At each end of a crane-hung gripper's girders, operators need something to push and pull when they swing it round on its hook. The same piece fends the girder's end off stands and tank edges.

- It mounts on the girder's flat end face, 50 mm wide and 189 mm high, with two M8 screws on the middle line, 14 and 31 mm above the girder's underside.
- It should reach about 200 mm below the girder. An edge that meets it from below must slide off and not catch.
- A terminal box travels past on the inner side, its lid 42 mm from the middle line. Keep at least 10 mm clear.
- A person pulls level, along the girder or across it to swing it, with up to 400 N at the lowest point.
- Hands and steel edges rub it daily. Eight a year.

One strip of 50 × 10 mm S355, laser-cut and bent three times, makes handle and fender together. It lies flat on the girder's end where the screws are. Above them it leans out by 36 mm, so that fingers fit behind it, and turns back at the tip. Below the girder it runs straight down, then slopes 122 mm inward to a foot 210 mm under the girder, so an edge from below slides along it. In plain holes the screws' heads and washers would stand nearly 10 mm proud and catch that edge, so both holes have 90° sinks, 18 mm wide, in the outer face for flush countersunk M8 × 20 screws. The two sinks just run together, but the heads, blunt at the rim and about 16 mm across, don't touch.

Half the width is 25 mm, which leaves 17 mm to the passing box. A pull of 400 N at the foot bends the strip at the lower screw with 90 N m. Across a plain 9 mm hole that would be about 130 MPa. The sinks raise it to about 150 MPa, and across the pin holes it is at most 180 MPa, still well under the steel's 355 MPa.

The same pull across the girder turns the strip on its screws with 93 N m. They are only 17 mm apart and hold about half of that by friction. In plain holes the foot could then slew some 14 mm and leave only 3 mm to the box; in sinks the pull would work the screws loose. So two 8 × 18 mm spring pins take the turning, with 2.9 kN on each. They sit 16 mm to either side of the middle line and 22 mm above the girder's underside, in holes drilled through the strip and the girder's 8 mm end plate together when the strip is fitted. The girder's designer is asked to allow for these two 8 mm holes.

The inside radius of 12 mm suits plate this thick only in the cold-forming grade S355MC, so that is the one to order. Common S355J2 wants about 20 mm and could crack. The screw holes are drilled and sunk after bending. Paint would soon be rubbed off, so the steel stays bare under oil. Square laser-cut edges would cut the hands that pull on the strip, so all its edges are rounded to 2 mm before bending.

CAD program (FreeCAD, mm):

```python
"""Horn. y points out of the girder's end, whose face lies at y = -5; z is up from the girder's underside."""

import math

import FreeCAD as App
import Part
from FreeCAD import Vector

CLEAR = {4: 4.5, 5: 5.5, 6: 6.6, 8: 9, 10: 11, 12: 13.5}  # clearance holes
HORN_W, HORN_T, HORN_R = 50, 10, 12
HORN_LINE = [(28, 164), (36, 129), (0, 43), (0, -71), (-122, -210)]  # y and z of the middle of the strip's thickness
HORN_SCREWS = (14, 31)
SINK_M8 = 18  # countersink for ISO 10642 M8
HORN_PIN, HORN_PINS = 8, [(-16, 22), (16, 22)]  # spring pins, drilled together with the girder's end plate
HORN_EDGE = 2  # rounded before bending, for the hands


def folded(line, thickness, radius):
    """The section of a sheet folded along its middle line, with that inside radius."""
    points = [Vector(0, y, z) for y, z in line]
    ways = [(b - a).normalize() for a, b in zip(points, points[1:])]
    outline = []  # corners and their radii, 0 where sharp
    for side in (1, -1):
        edge = []
        for point, before, after in zip(points, [ways[0], *ways], [*ways, ways[-1]]):
            mitre = (before + after).cross(Vector(-side, 0, 0)) * (1 / (1 + before.dot(after)))
            turn = before.cross(after).x
            size = 0
            if abs(turn) > 1e-9:
                size = radius if turn * side > 0 else radius + thickness
            edge.append((point + mitre * (thickness / 2), size))
        outline += edge[::-side]

    edges = []
    last = outline[-1][0]
    for i, (corner, size) in enumerate(outline):
        if size:
            back = (outline[i - 1][0] - corner).normalize()
            ahead = (outline[i + 1][0] - corner).normalize()
            half = back.getAngle(ahead) / 2
            start = corner + back * (size / math.tan(half))
            middle = corner + (back + ahead).normalize() * (size / math.sin(half) - size)
            end = corner + ahead * (size / math.tan(half))
            edges.append(Part.LineSegment(last, start).toShape())
            edges.append(Part.Arc(start, middle, end).toShape())
            last = end
        else:
            edges.append(Part.LineSegment(last, corner).toShape())
            last = corner
    return Part.Face(Part.Wire(edges))


section = folded(HORN_LINE, HORN_T, HORN_R)
section.translate(Vector(-HORN_W / 2, 0, 0))
horn = section.extrude(Vector(HORN_W, 0, 0))

rims = [e for e in horn.Edges if abs(abs(e.CenterOfMass.x) - HORN_W / 2) < 1e-4]
across = [e for e in horn.Edges if abs(e.CenterOfMass.x) < 1e-4]
across.sort(key=lambda e: e.CenterOfMass.z)  # the foot's two edges, the bend lines, the tip's two edges
horn = horn.makeFillet(HORN_EDGE, rims + across[:2] + across[-2:])

out = Vector(0, 1, 0)
holes = []
for z in HORN_SCREWS:
    top = Vector(0, HORN_T / 2, z)
    holes.append(Part.makeCylinder(CLEAR[8] / 2, 2 * HORN_T, top, -out))
    holes.append(Part.makeCone(SINK_M8 / 2, 0, SINK_M8 / 2, top, -out))  # flush, so that no edge catches
    holes.append(Part.makeCylinder(SINK_M8 / 2, HORN_T, top, out))  # room for the head where the bend begins
for x, z in HORN_PINS:
    holes.append(Part.makeCylinder(HORN_PIN / 2, 2 * HORN_T, Vector(x, -HORN_T, z), out))
horn = horn.cut(holes)

result = horn
Part.show(result)
```
